- Joins a gimbal's roll shaft to the cross tube of the yoke that carries the camera.
- Datum: the tube's axis, x along it, z up. Tube 25 mm outside.
- Roll shaft: 8 mm, along y at z = 17.5, with a flat on top. Spacers bear on the hub at y ±10.
- A toothed sector, 5 mm thick, bolts on at y = −5 with two M3 screws at x ±12, z = −18. Its straight upper edge, at z = −14.5, must be held square.
- End stop wanted between 31° and 35° of roll. Fixed round posts, 7.4 mm across, run parallel to the shaft, 17.5 mm to each side of it and 20 mm above.
- Loads: 5 N m about the shaft; 5.6 N m about the tube from the camera's overhang.
- The tube must slide sideways for balance.
- 200 a year.

The tube has to slide and then hold, so the hub is a slit sleeve, 29 mm outside. The slit lies at the bottom, between two lugs. The sector's two screws pass through them and also draw the sleeve shut. A step cut at z = −14.5 takes the sector's edge and sets it square.

Above, a boss 16 × 20 mm holds the shaft, with an M5 set screw from the top onto its flat. Only 1 mm of metal separates the shaft's bore from the tube's, the thinnest place in the part.

A rib 4 mm wide, its top 3.5 mm above the shaft's axis, meets a post at 33°. Contact comes 25.6 mm out, so sleeve and rib are 54 mm long, 27 to each side.

I mill it from 6061 bar, profiled from both ends. Its grip at 5.6 N m is to be tested.

CAD program (build123d, mm):

```python
"""Roll hub. A slit sleeve on the cross tube (along x), with a boss for the roll shaft and a stop rib above, and the sector's seat below."""

from build123d import *

BASE = (Align.CENTER, Align.CENTER, Align.MIN)
HANG = (Align.CENTER, Align.CENTER, Align.MAX)
SIDES = (-1, 1)
ROLL_Z = 184
CROSS_Z = 166.5
TUBE_D = 25
M3 = 3
M3_CLEAR = 3.4
M5 = 5
ROUTED_R = 1.2
MILLED_R = 4.5
SECTOR_CHORD = 32
SHAFT_D = 8
ROLL_DROP = ROLL_Z - CROSS_Z
ROLL_HUB_L, SLEEVE_D, ROLL_BOSS, ROLL_LUG, ROLL_LUG_L, ROLL_BOLT, SLIT = 54, 29, (16, 20, 9), (10, 21.5), 32, (12, 18), 1
STOP_RIB = (4, 3.5)  # wide, and above the roll axis: at 33 degrees of roll it meets a fixed post


def outline(corners, radius=ROUTED_R):
    """A face through corners (x, y) or (x, y, radius), all rounded."""
    with BuildSketch() as face:
        with BuildLine():
            FilletPolyline(*[c[:2] for c in corners], radius=[c[2] if len(c) > 2 else radius for c in corners], close=True)
        make_face()
    return face.sketch


def about_y(half):
    return [*half, *[(-c[0], *c[1:]) for c in reversed(half)]]


with BuildPart() as part:
    with BuildSketch(Plane.YZ):
        Circle(SLEEVE_D / 2)
        Rectangle(STOP_RIB[0], ROLL_DROP + STOP_RIB[1], align=(Align.CENTER, Align.MIN))
        fillet(vertices().group_by(Axis.Y)[-2], MILLED_R)
    extrude(amount=ROLL_HUB_L / 2, both=True)
    with BuildSketch(Plane.YZ):
        Circle(SLEEVE_D / 2)
        Rectangle(*ROLL_LUG, align=(Align.CENTER, Align.MAX))
        fillet(vertices().group_by(Axis.Y)[1], MILLED_R)
    extrude(amount=ROLL_LUG_L / 2, both=True)
    with BuildSketch(Plane.YZ):
        add(outline(about_y([(SLEEVE_D / 2, 0, 0), (SLEEVE_D / 2, 5, 4), (ROLL_BOSS[1] / 2, 11.5, 4.5), (ROLL_BOSS[1] / 2, ROLL_DROP + ROLL_BOSS[2], 2)])))
    extrude(amount=ROLL_BOSS[0] / 2, both=True)
    Cylinder(TUBE_D / 2, ROLL_HUB_L, rotation=(0, 90, 0), mode=Mode.SUBTRACT)
    Box(ROLL_HUB_L, SLIT, SLEEVE_D, align=HANG, mode=Mode.SUBTRACT)
    with Locations((0, 0, ROLL_DROP)):
        Cylinder(SHAFT_D / 2, SLEEVE_D, rotation=(90, 0, 0), mode=Mode.SUBTRACT)
        Cylinder(M5 / 2, ROLL_BOSS[2], align=BASE, mode=Mode.SUBTRACT)
    with Locations(*[(s * ROLL_BOLT[0], 0, -ROLL_BOLT[1]) for s in SIDES]):
        Cylinder(M3_CLEAR / 2, ROLL_LUG[0], rotation=(90, 0, 0), align=BASE, mode=Mode.SUBTRACT)
        Cylinder(M3 / 2, ROLL_LUG[0], rotation=(-90, 0, 0), align=BASE, mode=Mode.SUBTRACT)
    with Locations((0, -ROLL_LUG[0] / 2, ROLL_DROP - SECTOR_CHORD)):  # the step that squares the sector
        Box(ROLL_HUB_L, SLEEVE_D, SLEEVE_D, align=(Align.CENTER, Align.MAX, Align.MAX), mode=Mode.SUBTRACT)

result = part.part
```
